The main brush of a robot vacuum needs a core that carries two rubber vanes and two bristle strips, alternating every 90°, and turns between two end caps 157 mm apart. Each cap has a square plug of 9.06 mm, 7 mm long in all, and a flange 24 mm across.

Vanes and strips have straight T-shaped roots. The head is 4.2 mm wide and lies 7.1 to 8.9 mm from the axis; the neck is 1.8 mm wide, and the blade starts at 11.5 mm. They slide in from the end and should be replaceable. The drive gives up to 0.1 N·m, and the floor presses with up to about 10 N. Hair, dust and damp are normal. Thirty thousand a year are wanted.

Everything about this piece runs straight from end to end, so it is an ABS extrusion cut to 157 mm, with no draft and no machining. It is 22 mm across, just inside the start of the blades.

A 9.4 mm square bore takes the caps' plugs. Two low, round-topped ribs run along each of its flats, with 8.85 mm between opposite ribs, and the 9.06 mm plugs crush them on the way in. Even a close extrusion holds such a bore only to about ±0.1 mm. In a plain 9 mm bore the fit would run from 0.04 mm loose to 0.16 mm tight, and some caps could drop off when the roller is taken out. The ribs are 0.11 to 0.31 mm tight over the same spread, and the flats behind them stay clear of the plug. The torque still passes by shape: 0.1 N·m puts about 10 N on one rib of each flat. Four T-slots, 4.4 mm wide with a 2 mm neck, give the roots 0.1 mm of play a side, so vanes and strips slide in; the caps' flanges then trap them. That leaves 2.3 mm of wall between slot and bore, and lips over each root that are 1.95 mm thick at the neck and 1.8 mm at the slot's sides.

Bending is slight. With a second moment of about 9,000 mm⁴ and a modulus of 2,200 MPa, 10 N in the middle of 157 mm gives 0.04 mm.

The part in build123d (millimetres):

```python
"""Roller core."""

import math
from build123d import *

CORE_R = 11
ROLLER_X = (-74, 83)


def rect(x0, x1, y0, y1, radius=0, grow=0):
    (x0, x1), (y0, y1) = sorted((x0, x1)), sorted((y0, y1))
    with BuildSketch() as sketch:
        with Locations(((x0 + x1) / 2, (y0 + y1) / 2)):
            Rectangle(x1 - x0 + 2 * grow, y1 - y0 + 2 * grow)
        if radius:
            fillet(sketch.vertices(), radius + grow)
    return sketch.sketch


def rects(width, depth, *centres, radius=0):
    return Sketch() + [rect(x - width / 2, x + width / 2, y - depth / 2, y + depth / 2, radius) for x, y in centres]


def discs(diameter, *centres):
    with BuildSketch() as sketch:
        with Locations(*(centres or [(0, 0)])):
            Circle(diameter / 2)
    return sketch.sketch


def prism(sketch, start, end, lean=0, on=Plane.XY):
    """A sketch drawn from one level to another; it narrows by the draft angle as it goes."""
    way = on.z_dir * math.copysign(1, end - start)
    solids = []
    for face in sketch.faces():
        solid = Solid.extrude(on.offset(start) * face, way * abs(end - start))
        if lean:
            walls = [f for f in solid.faces() if abs(f.normal_at().dot(way)) < 0.5]
            solid = solid.draft(walls, Plane(on.offset(start).origin, z_dir=way), lean)
        solids.append(solid)
    return Part(solids)


def join(shape):
    add(shape.solids())


def pad(sketch, start, end, lean=0, on=Plane.XY):
    join(prism(sketch, start, end, lean, on))


ROLLER_LENGTH = ROLLER_X[1] - ROLLER_X[0]
CORE_FLATS, CORE_RIBS = 9.4, (8.85, 0.8, 2.5)  # square bore; its crush ribs: gap between opposite ones, diameter, distance from the flat's middle
ROOT = (7, 9, 4.4, 2)  # T-slot: from, to, width, neck


def root_section(play=0):
    low, high, width, neck = ROOT
    return rect(low + play, high - play, -width / 2 + play, width / 2 - play) + rect(high - 1, CORE_R + 0.5, -neck / 2 + play, neck / 2 - play)


def bore_section():
    """The caps' plugs crush the two ribs on each flat, and so hold in any bore that the extrusion gives."""
    gap, d, x = CORE_RIBS
    ribs = discs(d, (-x, (gap + d) / 2), (x, (gap + d) / 2))
    return rects(CORE_FLATS, CORE_FLATS, (0, 0)) - [Rot(0, 0, 90 * k) * ribs for k in range(4)]


def core_section():
    return discs(2 * CORE_R) - bore_section() - [Rot(0, 0, 90 * k) * root_section() for k in range(4)]


with BuildPart() as core:
    pad(core_section(), 0, ROLLER_LENGTH)

result = core.part
```
